This shaft joins a rover's rocker leg to a gear inside the body. Distances run outward from the rover's middle plane:
a gear with an 8 mm bore and a 2 mm keyway ends at 28, and a fixed stub fills its bore up to 12.5; an inner block with a 10 mm bore, which the shaft must not touch, spans 28 to 37.6; a 10 mm plain bearing spans 56.2 to 65.8. A stop arm 9.5 mm wide, centred at 51.3, sits with its flat foot 3.5 mm from the axis and has an M4 screw. The leg has a 6 mm bore from 105 to 120, which clamps the shaft only from 105 to 114.8, and its outer face at 140 is held by an M4 screw and washer. When a visitor leans on the rover, the shaft carries 7.9 N·m of torque and 71 N across it at 130. It swings 20° each way indoors, and 40 are made a year.

The 6 mm bore of the leg sets the weakest section. At 5.95 mm, torsion gives 16 x 7,850/(π x 5.95³) = 190 MPa. Where the thin part begins, at 76 mm, bending adds 71 x 54 = 3.8 N·m, or 185 MPa. Together that is about 380 MPa, too much for annealed stainless, so I take 42CrMo4 bar, quenched and tempered, and nickel-plate it against rust. A 1 mm radius eases that step.

The shaft is turned with its long end on a centre. It grows from 7.98 mm in the gear to 9.5 mm, which clears the inner block, and to a 9.9 mm journal. The shoulder at 28 mm rests on the gear's back and stops inward movement; the stop arm, on its milled flat beside the bearing, stops outward movement. The keyway is milled in the same set-up as the flat, on the same side, so the arm's angle to the gear is right. Under the leg's clamp, from 105.5 to 114.8 mm, the shaft is knurled, because a smooth one would rely on friction alone. The program leaves the knurl out, so the drawing must call for it.

The part in build123d (millimetres):

```python
"""Rocker shaft. Along z, measured from the rover's middle; keyway and flat face +x. The knurl under the leg's clamp, z = 105.5 to 114.8, isn't modelled."""

from build123d import *

THICK = 9.525
RUN = 0.05                                      # play of a running fit, off the shaft
SLOT_PLAY, LEAD_IN = 0.2, 0.5
PITCH = {1.6: 0.35, 2: 0.4, 2.5: 0.45, 3: 0.5, 4: 0.7, 5: 0.8, 6: 1, 8: 1}      # the M8 is a fine thread
TRACK = 260
SIDES = (-1, 1)
GEAR_BACK = 28
GEAR_BORE = 8
KEY_W = 2
KEY_L = 12
KEY_IN_SHAFT = 1.2
PRESS = 0.02
BLOCK_Y = (GEAR_BACK + RUN + THICK / 2, 61)
BLOCK_BORE = 10
SHAFT_D, SHAFT_BODY_D, SHAFT_START, SHAFT_JOURNAL, SHAFT_FLAT = 6, 9.5, 13, (55, 76), 3.5
KEY_Y = (SHAFT_START + GEAR_BACK) / 2
STOP_Y = BLOCK_Y[1] - THICK - SLOT_PLAY
STOP_SEAT_W = THICK + SLOT_PLAY
ROCKER_W = 20
SHAFT_END = TRACK / 2 + ROCKER_W / 2
UP, DOWN = (0, 0, 1), (0, 0, -1)
BASE = (Align.CENTER, Align.CENTER, Align.MIN)


def outline(points):
    """A polygon through (x, y) or (x, y, corner radius)."""
    with BuildSketch() as sketch:
        with BuildLine():
            Polyline(*[p[:2] for p in points], close=True)
        make_face()
        for x, y, r in (p for p in points if len(p) > 2 and p[2]):
            fillet(sketch.vertices().sort_by_distance((x, y, 0))[0], r)
    return sketch.sketch


def block(x, y, z, mode=Mode.ADD):
    with Locations((sum(x) / 2, sum(y) / 2, sum(z) / 2)):
        Box(abs(x[1] - x[0]), abs(y[1] - y[0]), abs(z[1] - z[0]), mode=mode)


def turned(profile, mode=Mode.ADD):
    """Revolves (radius, z) about the z axis."""
    revolve(Plane.XZ * outline(profile), Axis.Z, mode=mode)


def pegs(places, way, d, length, mode=Mode.ADD):
    with Locations(*[Plane(p, z_dir=way) for p in places]):
        Cylinder(d / 2, length, align=BASE, mode=mode)


def holes(places, way, d, depth):
    pegs(places, way, d, depth, Mode.SUBTRACT)


def tapped(places, way, d, engaged):
    """Blind threads for screws that go in by engaged."""
    thread = round(engaged + 1.6 * PITCH[d], 1)
    holes(places, way, d, thread)
    holes(places, way, d - PITCH[d], thread + 2 * PITCH[d])


seat, body, journal, r = (GEAR_BORE - PRESS) / 2, SHAFT_BODY_D / 2, BLOCK_BORE / 2 - RUN, (SHAFT_D - RUN) / 2
start, end = SHAFT_JOURNAL
with BuildPart() as shaft:
    turned([(0, SHAFT_START), (seat - LEAD_IN, SHAFT_START), (seat, SHAFT_START + LEAD_IN), (seat, GEAR_BACK), (body, GEAR_BACK), (body, start - 0.5), (journal, start),
            (journal, end - 0.3), (journal - 0.3, end), (r, end, 1), (r, SHAFT_END - 0.3), (r - 0.3, SHAFT_END), (0, SHAFT_END)])
    with BuildSketch(Plane((GEAR_BORE / 2 - KEY_IN_SHAFT, 0, KEY_Y), UP, (1, 0, 0))):
        SlotOverall(KEY_L, KEY_W)
    extrude(amount=KEY_W, mode=Mode.SUBTRACT)
    block((SHAFT_FLAT, BLOCK_BORE), (-BLOCK_BORE, BLOCK_BORE), [STOP_Y + s * STOP_SEAT_W / 2 for s in SIDES], Mode.SUBTRACT)
    holes([(SHAFT_FLAT, 0, STOP_Y)], (-1, 0, 0), 4, BLOCK_BORE)
    tapped([(0, 0, SHAFT_END)], DOWN, 4, 6.5)

result = shaft.part
```
